Each wheel of a pool robot turns on a plain bushing over a hollow fixed axle, and this part keeps the wheel on: 240,000 a year. Measured inward from the axle's end face, the axle has an 18.4 mm bore that narrows by 0.6 degrees a side. A boss for a 4.2 mm thread-forming screw lies 26 mm down it. The end face is 22.7 mm across outside, with the bushing close round it, and a slot 4 mm wide and 2 mm deep crosses it. The wheel's hub stops 0.5 mm short of that face and is 28 to 33 mm across there. Dragging the robot sideways pushes the hub outward with 40 N. A cap leaves a space 36 mm across and 7 mm high beyond the axle. The part sits in pool water and must not work its screw loose as the wheel turns.

The screw's boss is 26 mm inside the axle, so the retainer is a deep cup with a flange. The flange is 35 mm across and 2.5 mm thick. It covers the whole hub and bears on the axle's end, which leaves the wheel its 0.5 mm of play. The cup's floor lands on the boss, and the screw's head sits down in the well, clear of the cap.

A turning hub rubs on the flange and would slowly undo the screw. Two teeth, 3.6 mm wide and 1.8 mm deep, therefore sit in the slot across the axle's end and stop the retainer from turning.

The load is light: 40 N over the hub's ring is about 0.17 MPa. It also bends the flange, since the middle of that ring lies 6.2 mm outside the cup's wall: 40 x 6.2 = 248 Nmm, on a section 57 mm round and 2.5 mm thick, gives about 4 MPa, and ABS yields at some 40 MPa. ABS is enough. The well is drafted like the bore, so it drops in with 0.15 mm all round and leaves the mould on a plain core.

The model, in CadQuery:

```python
"""Retainer. Its two teeth sit in the end of the stub, the wheel's fixed axle, so that the wheel can't turn its screw.
z points outward along the axle: the screw's boss is at z = 4 and the axle's end face at z = 30."""

from math import radians, tan
import cadquery as cq

WALL = 2.5
DRAFT = 0.6
SMALL, MEDIUM, LARGE = 2.9, 3.5, 4.2  # thread-forming screws
CLEAR = {SMALL: 3.3, MEDIUM: 4.0, LARGE: 4.7}
STUB_BORE = 18.4
STUB_END = 30
STUB_BOSS = 4
RETAINER_R = 17.5


def lean(height, draft=DRAFT):
    return abs(height) * tan(radians(draft))


well, floor = STUB_BORE / 2 - 0.15, STUB_BOSS

retainer = (
    cq.Workplane("XZ")
    .polyline([
        (CLEAR[LARGE] / 2, floor),
        (well - 1, floor),
        (well - lean(STUB_END - floor), floor + 0.7),
        (well, STUB_END),
        (RETAINER_R, STUB_END),
        (RETAINER_R, STUB_END + WALL),
        (well - 2, STUB_END + WALL),
        (well - 2.3, floor + WALL),
        (CLEAR[LARGE] / 2, floor + WALL),
    ])
    .close()
    .revolve(360, (0, 0, 0), (0, 1, 0))
)

tooth = (
    cq.Workplane("XY")
    .box(3.1, 3.6, 2.8, centered=(False, True, False))
    .translate((well - 1, 0, STUB_END - 1.8))
)
retainer = retainer.union(tooth).union(tooth.rotate((0, 0, 0), (0, 0, 1), 180))

result = retainer
```
